A sheet-steel console stands on the deck of a pallet truck, and it needs a foot inside each side wall to screw it down. That makes 300 feet a year.

Sideways positions are from the console's centre line. The side wall is 2 mm steel with its inner face at 153 and its lower edge on the deck. The deck has M5 threads at 85, two per side, 30 apart front to back. They are there because the fitter reaches the screws only from above, through the display's opening, which ends at 95. Cables come up through the deck inside 56, between the feet; keep 10 away from them.

Somebody will lean on the console: allow 200 N sideways at its top, 155 above the deck. The console tips about its far wall, 155 from the centre.

Leaning lifts the near foot by 200 × 155 / 240 = 129 N at its screws, 68 in from the wall, if the wall alone keeps the tongue from turning. But the wall's own 2 mm would then bend with 129 × 68 / (50 × 2² / 6) = 263 MPa, too much for DC01. So the screws must be tight and hold the tongue flat on the deck. The wall, 308 from the tipping edge, then pulls it up with 200 × 155 / 308 = 101 N. A tongue 50 wide and 3 thick bends most at the screws, where their holes leave 39 of its width: 101 × 68 / (39 × 3² / 6) = 117 MPa. In 2 mm sheet it would be 264 MPa, so the foot is thicker than the console's skin.

It is a flat laser-cut tongue, welded to the side wall and coated with the console. It lies on the deck at the level of the wall's lower edge, so a push downward doesn't bend it.

The tongue runs from 153 to 75. That leaves 10 beyond the screws' centres and 19 to the cable opening. Two 5.5 holes, 10 from its front and rear edges, give the M5 screws some play. The inner corners are rounded to R4, where hands and cables pass.

The part in CadQuery (millimetres):

```python
"""Console foot."""

import cadquery as cq

SKIN = 2
TAB_T = 3
CONSOLE_W = 310
CONSOLE_SCREWS, FOOT_X, FOOT_Y = [(284, 85), (314, 85)], (274, 324), 75

CLEAR = {3: 3.4, 4: 4.5, 5: 5.5, 6: 6.6, 8: 9, 10: 11, 16: 17}

foot = (
    cq.Workplane("XY")
    .box(FOOT_X[1] - FOOT_X[0], CONSOLE_W / 2 - SKIN - FOOT_Y, TAB_T, centered=False)
    .translate((FOOT_X[0], FOOT_Y, 0))
    .edges("|Z and <Y")
    .fillet(4)
    .faces(">Z")
    .workplane(origin=(0, 0, 0))
    .pushPoints(CONSOLE_SCREWS)
    .hole(CLEAR[5])
)

result = foot
```
